A small quadcopter shows its nose by two white lights. This part fills the window in the nose and holds both lamps.

Datum: centre line x = 0, ground z = 0, y aft. The nose is an upright cylinder of radius 43 mm with its front at y -38.2. The window is two ovals of 10.6 x 6.0 mm centred at x ±10.6, z 19, outer ends tipped up by 4 degrees, joined by a bar 2.9 mm high at z 18.5. The window is split between two body halves that close from above and below. Behind its middle they form a groove 9.2 wide and 3.9 high, from 1.05 to 2.05 mm under the nose's surface.

The lamps are 3 mm LEDs facing forward on the ovals' centres, with a collar 3.8 mm wide and 1 mm thick whose back is at y -31.2. No light may leak into the body's seams. We need 200,000 a year.

Opaque black ABS lets no light through, and black epoxy covers the backs of the lamps, as told below. The piece is injection moulded along the lamps' axis, so the lamp tubes draw straight off the core.

It follows the window with 0.1 mm of play all round and sits 0.1 mm under the nose's surface, so its edge doesn't stand proud. The front is 1.9 mm thick. A flange 9 x 3.7 mm and 0.9 thick stands 0.5 mm above and below the bar. The two body halves close over it, which holds the visor without screws or glue.

Behind each eye is a tube of about 5.3 mm with a bore of 3.14 mm for the LED. The tube ends at y -32.2, where the lamp's collar meets it, and that sets the lamp's depth. The bore is 0.14 mm wider than the lamp and doesn't hold it, and the lamp's translucent collar stands behind the tube, where it would light the body and its seams from inside. So each lamp is fixed with opaque black epoxy that covers the collar's rim and back. The epoxy sits on the 0.65 mm of the tube's end that shows round the collar. It is a thick paste, so that it doesn't run through the bore into the dish, and an insulating one, since it touches both bare leads. In front the bore opens into a dish, from 3.6 mm round to an oval of about 7.4 x 4.7 mm seen from the front, a little over half of the eye's area. It is there to light up more than a 3 mm dot, but bare black ABS would throw back only about 5% of the light and stay dark. So both dishes are sprayed matt white before the lamps go in, through a mask that also plugs the bores. The lamps are ordered with diffused lenses, since clear ones throw most of their light straight ahead, past the dish. A 3 mm LED is about 5.2 mm long, so its tip stands some 0.9 mm in front of the dish's floor, and the light from its sides falls on the white.

The part in FreeCAD (millimetres):

```python
"""Visor."""

import math
import FreeCAD as App
import Part
from FreeCAD import Vector

SIDES = (1, -1)  # left, right
NOSE_Y = -38.2
NOSE_R = 43
EYE_Z = 19
EYE_X, EYE_A, EYE_B, EYE_TILT = 10.6, 5.2, 2.9, 4
BAR_Z, BAR_H = 18.5, 2.7
VISOR_T, VISOR_SUNK = 2.0, 0.1
FLANGE_W, FLANGE_H, FLANGE_T = 9, 3.7, 0.9
LAMP_D, LAMP_Y, LAMP_TUBE_D = 3.0, -31.2, 5.3  # T-1 (3 mm) lamps


def nose_round(depth):
    """All that lies further than depth behind the nose's curved front."""
    return Part.makeCylinder(NOSE_R - depth, 40, Vector(0, NOSE_Y + NOSE_R, 0))


def visor_outline():
    """Two eyes and the bar between them, seen from the front."""
    radius = 4
    tilt = math.radians(EYE_TILT)
    along = Vector(math.cos(tilt), 0, math.sin(tilt))
    across = Vector(-math.sin(tilt), 0, math.cos(tilt))
    centre = Vector(EYE_X, 0, EYE_Z)
    eye = Part.Ellipse(centre + along * EYE_A, centre + across * EYE_B, centre)
    bridges, ends = [], []
    for side in (1, -1):  # top, bottom
        # Halve the range until the fillet touches both the eye and the bar
        low, high = math.pi, math.pi - side * math.pi / 2
        for _ in range(60):
            t = (low + high) / 2
            touch = centre + along * (EYE_A * math.cos(t)) + across * (EYE_B * math.sin(t))
            normal = (along * (EYE_B * math.cos(t)) + across * (EYE_A * math.sin(t))).normalize()
            middle = touch + normal * radius
            if side * (middle.z - BAR_Z) < BAR_H / 2 + radius:
                low = t
            else:
                high = t
        foot = Vector(middle.x, 0, BAR_Z + side * BAR_H / 2)
        halfway = middle + ((touch - middle) + (foot - middle)).normalize() * radius
        corner = Part.Arc(touch, halfway, foot).toShape()
        line = Part.LineSegment(foot, Vector(-foot.x, 0, foot.z)).toShape()
        bridges.append([corner, line, corner.mirror(Vector(0, 0, 0), Vector(1, 0, 0))])
        ends.append(t)
    top, bottom = ends
    upper, lower = bridges
    other_eye = Part.ArcOfEllipse(eye, bottom, top + 2 * math.pi).toShape()
    edges = [Part.ArcOfEllipse(eye, 0, top).toShape()]
    edges += upper
    edges.append(other_eye.mirror(Vector(0, 0, 0), Vector(1, 0, 0)))
    edges += reversed(lower)
    edges.append(Part.ArcOfEllipse(eye, bottom, 2 * math.pi).toShape())
    return Part.Face(Part.Wire(edges))


def flange():
    plate = Part.makeBox(FLANGE_W, 42, FLANGE_H, Vector(-FLANGE_W / 2, -42, BAR_Z - FLANGE_H / 2))
    return plate.common(nose_round(VISOR_T - FLANGE_T))


visor = visor_outline().extrude(Vector(0, -42, 0))
visor = visor.common(nose_round(VISOR_SUNK))
visor = visor.fuse(flange()).cut(nose_round(VISOR_T)).removeSplitter()

forward = Vector(0, -1, 0)
upright = App.Rotation(Vector(1, 0, 0), 90)
lean = math.degrees(math.asin(EYE_X / NOSE_R))
for s in SIDES:
    eye = Vector(s * EYE_X, LAMP_Y - 1, EYE_Z)
    face = eye.y - (NOSE_Y + NOSE_R - NOSE_R * math.cos(math.radians(lean)))
    # Lamp tube, dished reflector (sprayed white) and lamp seat; black epoxy covers the lamp's collar and back
    tube = Part.makeCone(LAMP_TUBE_D / 2 - 0.1, LAMP_TUBE_D / 2, face - 1, eye, forward)
    seat = Part.Wire(Part.makeCircle(LAMP_D / 2 + 0.3))
    seat.Placement = App.Placement(eye + forward * (face - 1.4), upright)
    rim = Part.Wire(Part.Ellipse(Vector(0, 0, 0), EYE_A - 0.7, EYE_B - 0.5).toShape())
    rim.Placement = App.Placement(
        eye + forward * (face + 0.05),
        upright * App.Rotation(Vector(0, 1, 0), s * lean) * App.Rotation(Vector(0, 0, 1), s * EYE_TILT),
    )
    reflector = Part.makeLoft([seat, rim], True)
    lamp = Part.makeCylinder(LAMP_D / 2 + 0.07, face, eye, forward)
    visor = visor.fuse(tube).removeSplitter().cut(reflector).cut(lamp)

result = visor.removeSplitter()
Part.show(result)
```
